Each camera of a racing quadcopter's stereo pairs hangs from a flat strut on one of these brackets, which has to keep the lens pointing the same way through vibration and knocks. Measured from the lens axis and the front face of the camera's board, the strut's underside is 13 mm above and its 13 mm width is centred 4 mm forward; the strut has M3 clearance holes 15.5 mm and 3.1 mm dowel holes 20.5 mm to each side, and a neighbour begins 25 mm to one side. The board is 22 mm square with M2 holes on a 16 mm square, its lens barrel is 14.4 mm across, the 12 g camera pulls 2.4 N at 20 g, and 160 brackets are wanted each year.

The load is tiny, so aim decides the shape. The bracket is a T, milled from 6061-T6 and 8 mm thick, which centres it under the strut. Its top bar is 48 mm long and 7 mm high, and stays 1 mm clear of the neighbour.

The long bar spreads the two dowels 41 mm apart. With 0.1 mm play in the strut's holes, the bracket can turn by at most 0.1/41, or 0.14 degrees, either way from its middle place when it's refitted. The dowels are a press fit in the bracket, with holes 0.03 mm under size. The M3 threads lie just inside them and pull the bar flat against the strut.

The body below is as wide as the board, 22 mm. A 15 mm bore passes the lens barrel with 0.3 mm all round, and four M2 threads hold the board against the machined rear face.

The model, in CadQuery:

```python
"""Camera bracket. Built about the lens axis, z, with the camera's board on z = 0; its bar lies under the strut."""

import cadquery as cq

DOWEL_PRESS = 0.03
DOWEL_D = 3


def whole(half):
    """A symmetric outline from its right half."""
    return [*half, *((-x, y) for x, y in reversed(half) if x)]


CAMERA_DROP = 13
CAMERA_HOLES = 16
CAMERA_BOARD = 22
BRACKET_T, BRACKET_BAR_L, BRACKET_BAR_H, BRACKET_BORE, BRACKET_SCREW, BRACKET_DOWEL = 8, 48, 7, 15, 15.5, 20.5


def outline(points, radius):
    """A polygon with rounded corners."""
    return cq.Sketch().polygon([*points, points[0]]).vertices().fillet(radius)


def bracket_plan():
    bar, body = BRACKET_BAR_L / 2, CAMERA_BOARD / 2
    return outline(whole([(bar, CAMERA_DROP), (bar, CAMERA_DROP - BRACKET_BAR_H), (body, CAMERA_DROP - BRACKET_BAR_H), (body, -body)]), 2.2)


bracket = (
    cq.Workplane("XY")
    .placeSketch(bracket_plan())
    .extrude(BRACKET_T)
    .faces(">Z")
    .workplane(origin=(0, 0, 0))
    .hole(BRACKET_BORE)
    .faces(">Z")
    .workplane(origin=(0, 0, 0))
    .rarray(CAMERA_HOLES, CAMERA_HOLES, 2, 2)
    .hole(2)  # M2
)
for reach, size in ((BRACKET_SCREW, 3), (BRACKET_DOWEL, DOWEL_D - DOWEL_PRESS)):
    bracket = bracket.cut(
        cq.Workplane("XZ", origin=(0, CAMERA_DROP, BRACKET_T / 2))
        .pushPoints([(-reach, 0), (reach, 0)])
        .circle(size / 2)
        .extrude(BRACKET_BAR_H + 1)
    )

result = bracket
```
